The left rear corner of a floor-standing cooking machine needs a post that also carries the hinge of a lifting arm above the cabinet. Heights are from the post's foot.

- A leg plate is welded under the foot. Cabinet rails, 40 mm square, meet it flush with their centres at 20 and 477 mm.
- A 40 mm square beam joins its right face, centred at 1,367 mm. It pushes forward with 1,800 N and down with 1,480 N, both at a point 95 mm below and 58 mm in front of its centre. The downward push acts 80 mm to the right of the post's centre.
- An arm stop bears on the front face at 1,217 mm with 1,800 N toward the rear.
- A thin rear cover is held by ST4.2 tapping screws on the rear face's centre line at 627, 897, 1,167 and 1,367 mm.
- The tower's lid is at 1,485 mm.
- Steam and wash water reach the surroundings. 200 a year.

The rails and the upper beam are 40 mm square and must meet the post flush, so it is 40 mm square tube too. Its length is 1,387 mm, which ends level with the top of the upper beam and stays 98 mm under the lid.

The worst bending is at the arm stop: 1,800 N × 55 mm + 1,480 N × 58 mm = 185 N m forward, and 1,480 N × 80 mm = 118 N m to the right. A 40 × 40 × 1.5 mm tube has a section modulus of about 2,860 mm³, so the stress at a corner is 303,000 / 2,860 = 106 MPa. That is well inside what 304 stainless carries, and 304 needs no paint in the steam.

One unbroken length is sawn from stock, so there is no joint between cabinet and tower where the moment passes. Four 3.3 mm pilot holes are drilled through the rear wall only. The tapping screws cut their own threads there, and the other three walls stay whole.

CAD program (CadQuery, mm):

```python
"""Tower post, standing on z = 0; x points to the machine's rear, and -y to its right."""

import cadquery as cq

PILOT = 3.3  # for ST4.2 tapping screws
TUBE = 40
TUBE_WALL = 1.5
LEG_H = 148
LEG_PLATE = 5
Z_FRAME = LEG_H + LEG_PLATE
Z_SPINE = 1500
BACK_SCREW_Z = (780, 1050, 1320)


def bar(width, radius, length):
    return cq.Workplane("XY").rect(width, width).extrude(length).edges("|Z").fillet(radius)


length = Z_SPINE + TUBE - Z_FRAME
holes = [z - Z_FRAME for z in (*BACK_SCREW_Z, Z_SPINE + TUBE / 2)]
d = PILOT
wall = TUBE_WALL

tube = bar(TUBE, 2 * wall, length).cut(bar(TUBE - 2 * wall, wall, length))
drills = (
    cq.Workplane("YZ", origin=(TUBE / 2, 0, 0))
    .pushPoints([(0, z) for z in holes])
    .circle(d / 2)
    .extrude(5, both=True)
)

result = tube.cut(drills)
```
